Design the roof of a small quadcopter, which carries a 70 g battery on top and a video transmitter below, and reaches forward over the camera lens. With the origin at the craft's centre and the nose towards -y, it rests on six M2 posts at (±9.7, ±19.1) and (0, ±47.7) mm; the transmitter hangs on M2 screws on a 25.5 mm square, and a 15 mm strap goes round plate and battery at y 0. Propellers of 28 mm radius turn below, about axes at (±38, ±38), and must lift out upwards. The camera's holder has a D-shaped boss of 7.9 mm radius at y -62.6, flat side forward; the lens hood reaches y -82.5 at its usual tilt, and at full tilt rises 0.3 mm above the plate's underside near y -75. In a 50 g stop the strap pulls up with 34 N. We need 300 a year.

Everything here lies in one plane, so I rout it from 2 mm glass-epoxy laminate. The strap's pull is mild: 34 N midway between posts 38 mm apart gives 325 N·mm, and the 37 mm of width left there sees about 13 MPa.

The rotors shape the outline. Its flanks are cut back to 31 mm from each axis, so propellers lift out past it. At y 0 two recesses, 17.2 mm long, keep the strap from creeping fore and aft.

The nose runs to y -82.6, level with the lens hood at its usual tilt. One D-shaped window of 8 mm radius takes the holder's boss, and its flat stops the holder turning. A second one ahead of it, facing the other way, lets the hood rise at full tilt.

Larger windows fore and aft save mass. They leave strips of 2.7 mm along the flanks, the plate's weakest places in a crash.

The part in build123d (millimetres):

```python
"""Top plate."""

import math
from build123d import *

MOTOR_XY = 38  # each rotor axis from the middle, both ways
TOP_T = 2
BAY_X, BAY_Y = 9.7, 19.1  # long standoffs round the air unit
END_Y = 47.7  # long standoffs at nose and tail
SQUARE = 25.5  # the 25.5 mm M2 square of whoop boards and air units
M2_CLEAR = 2.2
CORNER = 1.1  # least inside radius of a plate, for a 2 mm router
QUARTERS = [(1, -1), (-1, -1), (-1, 1), (1, 1)]  # front left, front right, rear right, rear left
MOTORS = [(a * MOTOR_XY, b * MOTOR_XY) for a, b in QUARTERS]
LONG_POSTS = [*((a * BAY_X, b * BAY_Y) for a, b in QUARTERS), (0, -END_Y), (0, END_Y)]
UNIT_HOLES = [(a * SQUARE / 2, b * SQUARE / 2) for a, b in QUARTERS]
TOP_CLEAR = 31  # its flanks, about the rotor axes
WING_X = 22.6
STRAP_X = 21  # floor of the strap's recess
TAIL = [(0, 54), (9.8, 49.9)]  # tip and corner
NOSE = [(13.9, -57.4), (12.1, -66.5), (14.3, -78), (0, -82.6)]  # shoulder, neck, corner and tip
TOP_WAIST = 33.7  # edges of the long windows, about the rotor axes
TWIN_SLOT = (1.4, 29.8, 43.5)  # inner edge, from, to
OVAL = (6.6, 21.7, 23.6, 26.5)  # half width, flat side, widest, crown
LONG_WINDOW = (-21.7, -44, 2.7)  # from, to, and the bow of these ends
D_RADIUS, D_FLAT = 8, 1.8  # the D windows: a disc, cut off so far past its centre
KEY_Y, LENS_WINDOW_Y = -62.6, -69.8
VENT = (11.5, 2.6, 20)  # slots over the transmitter: x, width, length
STRAP_W = 15


def corners(sketch, near, within=1.5):
    """The sketch's corners that lie by one of these points, or by its mirror images."""
    return [v for v in sketch.vertices() if any(math.dist((abs(v.X), abs(v.Y)), (abs(x), abs(y))) < within for x, y in near)]


def between_rings(width, length, centre, ring, radius=CORNER):
    """A window that is bounded by circles about the rotor axes."""
    with BuildSketch() as window:
        with Locations(centre):
            Rectangle(width, length)
        with Locations(*MOTORS):
            Circle(ring, mode=Mode.SUBTRACT)
        fillet(window.vertices(), radius)
    return window.sketch


def top_outline():
    shoulder, neck, corner, tip = NOSE
    with BuildSketch() as plate:
        with BuildLine():
            Polyline(TAIL[1], (WING_X, MOTOR_XY), (WING_X, -MOTOR_XY), shoulder)
            ThreePointArc(shoulder, neck, corner)
            mirror(about=Plane.YZ)
            ThreePointArc(corner, tip, (-corner[0], corner[1]))
            ThreePointArc(TAIL[1], TAIL[0], (-TAIL[1][0], TAIL[1][1]))
        make_face()
        with Locations(*MOTORS):
            Circle(TOP_CLEAR, mode=Mode.SUBTRACT)
        with Locations((STRAP_X + 5, 0), (-STRAP_X - 5, 0)):
            RectangleRounded(10, STRAP_W + 2 * CORNER, CORNER, mode=Mode.SUBTRACT)
        fillet(corners(plate, [TAIL[1], corner, shoulder, (WING_X, 11)], 1), 2)
        fillet(corners(plate, [(WING_X, STRAP_W / 2 + CORNER)], 0.1), 0.4)
    return plate.sketch


def d_window(less=0):
    """Its flat side faces -y."""
    with BuildSketch() as window:
        Circle(D_RADIUS - less)
        split(bisect_by=Plane.XZ.offset(D_FLAT - less), keep=Keep.BOTTOM)
        fillet(window.vertices(), max(1.5 - less, 0.5))
    return window.sketch


with BuildSketch() as oval:
    half, flat, widest, crown = OVAL
    with BuildLine():
        Polyline((-half, widest), (-half, flat), (half, flat), (half, widest))
        ThreePointArc((half, widest), (0, crown), (-half, widest))
    make_face()
    fillet(oval.vertices().group_by(Axis.Y)[-1], 1.4)
    fillet(oval.vertices().group_by(Axis.Y)[0], 1.1)
with BuildSketch() as long_window:
    start, end, bow = LONG_WINDOW
    with BuildLine():
        ThreePointArc((-8, start - bow), (0, start), (8, start - bow))
        ThreePointArc((-8, end + bow), (0, end), (8, end + bow))
        Line((-8, start - bow), (-8, end + bow))
        Line((8, start - bow), (8, end + bow))
    make_face()
    with Locations(*MOTORS):
        Circle(TOP_WAIST, mode=Mode.SUBTRACT)
    fillet(long_window.vertices().filter_by(lambda v: abs(v.X) > 3), 1.5)
inner, start, end = TWIN_SLOT
slot = between_rings(10, end - start, (inner + 5, (start + end) / 2), TOP_WAIST)
with BuildPart() as plate:
    with BuildSketch():
        add(top_outline())
        add([oval.sketch, long_window.sketch, slot, slot.mirror(Plane.YZ)], mode=Mode.SUBTRACT)
        with Locations(Pos(0, KEY_Y), Pos(0, LENS_WINDOW_Y) * Rot(0, 0, 180)):
            add(d_window(), mode=Mode.SUBTRACT)
        with Locations((VENT[0], 0), (-VENT[0], 0)):
            SlotOverall(VENT[2], VENT[1], rotation=90, mode=Mode.SUBTRACT)
    extrude(amount=TOP_T)
    with Locations(*LONG_POSTS, *UNIT_HOLES):
        Hole(M2_CLEAR / 2)

result = plate.part
```
